Design the seal behind the connector plate of a robot's base. It keeps splash and dust (IP54) out of the electronics, and it must survive the plate being taken off now and then.

The opening in the cast base is 106 x 54 mm with 7 mm corner radii, and cables fill it, so keep it free. Round it runs a step 3.6 mm wide and 1 mm deep, open towards the opening. The flat metal plate is screwed down until it touches the casting outside that step. All four screws lie outside the step too.

Temperatures range from 5 to 45 °C. The yearly need is 600.

The plate stops on metal, so the step alone sets the squeeze and screw torque doesn't matter. That calls for something soft, which fills 1 mm without bending the plate between four screws: closed-cell foam.

I make it 1.5 mm thick. Squeezed to 1 mm it loses a third of its height, enough to follow a milled step and still spring back after the plate has been off.

The frame is 3.3 mm wide in a 3.6 mm step, so it drops in easily and has 0.3 mm to spread. Its inner edge follows the 106 x 54 mm opening and leaves the cables their room. Outside it measures 112.6 x 60.6 mm.

It is die-cut in one piece, as a frame made of strips would have joints that leak. The screws are outside the seal, so it needs no holes.

The part in FreeCAD (millimetres):

```python
"""Connector plate gasket. y points up, and the origin lies 40 mm below the middle of the opening, level with the base's underside."""

import FreeCAD as App
import Part
from FreeCAD import Vector

FOAM_T = 1.5
FOAM_W = 3.3
PORT = (106, 54, 40)
PORT_R = 7


def port_outline(more=0):
    r = PORT_R + more
    x = PORT[0] / 2 + more
    y = PORT[1] / 2 + more
    z_axis = Vector(0, 0, 1)
    edges = [
        Part.makeLine(Vector(-x + r, -y, 0), Vector(x - r, -y, 0)),
        Part.makeCircle(r, Vector(x - r, -y + r, 0), z_axis, 270, 360),
        Part.makeLine(Vector(x, -y + r, 0), Vector(x, y - r, 0)),
        Part.makeCircle(r, Vector(x - r, y - r, 0), z_axis, 0, 90),
        Part.makeLine(Vector(x - r, y, 0), Vector(-x + r, y, 0)),
        Part.makeCircle(r, Vector(-x + r, y - r, 0), z_axis, 90, 180),
        Part.makeLine(Vector(-x, y - r, 0), Vector(-x, -y + r, 0)),
        Part.makeCircle(r, Vector(-x + r, -y + r, 0), z_axis, 180, 270),
    ]
    port = Part.Face(Part.Wire(edges))
    return port.translated(Vector(0, PORT[2], 0))


def make_panel_gasket():
    gasket = port_outline(FOAM_W).extrude(Vector(0, 0, FOAM_T))
    opening = port_outline().extrude(Vector(0, 0, FOAM_T))
    return gasket.cut(opening)


result = make_panel_gasket()
Part.show(result)
```
